The claw of our exhibition figure turns on the end of the forearm, by hand, 90° each way. Design the shaft between them.

Datum is the outer face of the forearm's acetal plug. Its bore is Ø16.1 and ends at 27 mm on an inner thrust face. There a steel stop washer, 6.35 mm thick with a 12.3 mm square hole, must turn with your shaft; it limits the travel. An M6 bolt with a Ø18 washer closes the end.

Outside, the plastic claw begins 2 mm from the datum. It has a Ø14.3 hole, 21.5 mm deep, and an M4 screw from each side, 17 mm from the datum.

The claw should stay where it is put, against 0.3 N·m, with no rattle. A child may pull 100 N at its tip, 67 mm out. Yearly quantity: eight.

The load is small: at the O-ring groove, where bending is worst, 100 N × 72 mm ÷ 178 mm³ gives at most 40 MPa. Aluminium 6061-T6 is enough, turned from bar.

A Ø16 journal runs in the plug. For the drag I cut a groove, Ø12.2 and 3.15 mm wide, for an O-ring of 2.5 mm cord. The bore squeezes the ring by 22 %, which also takes up the play. Whether it reaches 0.3 N·m must be tried.

A Ø25 collar, 2 mm thick, separates plug and claw. At the inner end four flats make a 12 mm square that turns the stop washer. The shaft ends 0.4 mm beyond that washer, so the end bolt seats on metal and can't clamp the joint.

The shank is 21 mm long. A tapped M4 hole across it takes both claw screws.

The model, in build123d:

```python
"""Wrist spigot."""

from build123d import *

UP = (Align.CENTER, Align.CENTER, Align.MIN)
DOWN = (Align.CENTER, Align.CENTER, Align.MAX)
CUT = Mode.SUBTRACT
FAR = 500  # reach of cutting bodies
EDGE = 0.5  # lead-in chamfer
THICK_PLATE = 6.35
SHAFT = 16
SHAFT_COLLAR = 25
SHAFT_BOLT = 6
THRUST_Z = 27
DRIVE, DRIVE_Z = 12, THRUST_Z - 0.5  # the square that turns the stop washer; its shoulder leaves room for wear
WRIST_COLLAR_H, WRIST_FLOAT, WRIST_TAP, SHANK, SHANK_LONG = 2, 0.4, 13, 14, 21
WRIST_TOP = THRUST_Z + THICK_PLATE + WRIST_FLOAT
RING_GROOVE = 12.2
RING_GROOVE_W = 3.15
RING_Z = 7
HUB_CAP_Z = 17


def profile(*points, plane=Plane.XZ):
    """A closed outline; a third number is the radius of an arc that ends at that point (negative: it turns left)."""
    with BuildSketch(plane) as outline:
        with BuildLine():
            for a, b in zip(points, points[1:] + points[:1]):
                RadiusArc(a[:2], b[:2], b[2]) if len(b) > 2 else Line(a[:2], b[:2])
        make_face()
    return outline.sketch


def facing(at, z, x=None):
    return Location(Plane(at, x_dir=x, z_dir=z))


def bores(places, d, deep):
    """Holes up (+) or down (-) from each place."""
    with Locations(*places):
        Cylinder(d / 2, abs(deep), align=UP if deep > 0 else DOWN, mode=CUT)


def cross_holes(places, d, along, long=FAR):
    with Locations(*[facing(p, along) for p in places]):
        Cylinder(d / 2, long, mode=CUT)


X = Vector(1, 0, 0)


def drive_square(start=DRIVE_Z):
    """Four flats on a shaft's upper end."""
    with BuildSketch(Plane.XY.offset(start)) as flats:
        Circle(SHAFT)
        Rectangle(DRIVE, DRIVE, mode=CUT)
    extrude(flats.sketch, amount=SHAFT, mode=CUT)


r, collar, shank, root, groove = SHAFT / 2, SHAFT_COLLAR / 2, SHANK / 2, -WRIST_COLLAR_H - SHANK_LONG, RING_GROOVE_W / 2
with BuildPart() as spigot:
    revolve(profile((0, root), (shank - EDGE, root), (shank, root + EDGE), (shank, -WRIST_COLLAR_H), (collar, -WRIST_COLLAR_H), (collar, 0), (r, 0), (r, RING_Z - groove), (RING_GROOVE / 2, RING_Z - groove),
                    (RING_GROOVE / 2, RING_Z + groove), (r, RING_Z + groove), (r, WRIST_TOP - EDGE), (r - EDGE, WRIST_TOP), (0, WRIST_TOP)), Axis.Z)
    drive_square()
    bores([(0, 0, WRIST_TOP)], SHAFT_BOLT, -WRIST_TAP)
    cross_holes([(0, 0, -HUB_CAP_Z)], 4, X)

result = spigot.part
```
